A drone's speed controller sheds its heat into an aluminium fin, and something has to fill the joint between them. The fin is flat, 46 mm high, 18 mm wide at its foot and 16.4 at its top. The circuit board lies parallel to it, 25 mm wide and from 5 to 50 mm above the same foot. Two M2 screws on the centre line, 19 and 42 mm up, press the board to the fin. The back of the board carries up to 52.8 V, so the joint must insulate. It may cost no more than 0.5 K per watt, must even out solder bumps, and must last through years of vibration and heat. Quantity: 80,000 a year.

Grease would conduct well but can't insulate a live board, and a hard insulator would touch only on the bumps. A soft sheet does both jobs, so I take ceramic-filled silicone of 3 W/m K with glass reinforcement.

It is 18 mm wide and reaches from 5 to 46 mm above the foot, so it covers the whole overlap of board and fin, about 700 mm². At 0.8 mm thickness the resistance is 0.0008 / (3 x 0.0007) = 0.38 K/W, inside the 0.5 allowed. Doubling the thickness would break that limit.

Two 2.2 mm holes pass the M2 screws, which also hold the pad in place, so it needs no adhesive. Corners are rounded by 1 mm. The part is flat and has one outline, so a steel-rule die cuts it from sheet in one stroke.

CAD program (FreeCAD, mm):

```python
"""Controller pad. Leads the speed controller's heat into the fin, at 0.4 K/W, and insulates it."""

import FreeCAD as App
import Part
from FreeCAD import Vector

DISC_T = 3
FIN, FIN_TOP = (21, 25.3, -9, 9), 49  # carries the speed controller's heat away
CONTROLLER_SCREWS = [(0, 19), (0, 42)]

CONTROLLER_BOARD = (-12.5, 12.5, 5, 50)
INSULATOR_T = 0.8
screw_hole = 2.2
thickness = INSULATOR_T

x0, x1 = FIN[2:]
y0, y1 = CONTROLLER_BOARD[2], FIN_TOP - DISC_T

laminate = Part.makeBox(x1 - x0, y1 - y0, thickness, Vector(x0, y0, 0))
upright_edges = [e for e in laminate.Edges if abs(e.CenterOfMass.z - thickness / 2) < 1e-6]
laminate = laminate.makeFillet(1, upright_edges)

for x, y in CONTROLLER_SCREWS:
    laminate = laminate.cut(Part.makeCylinder(screw_hole / 2, thickness, Vector(x, y, 0)))

result = laminate
Part.show(result)
```
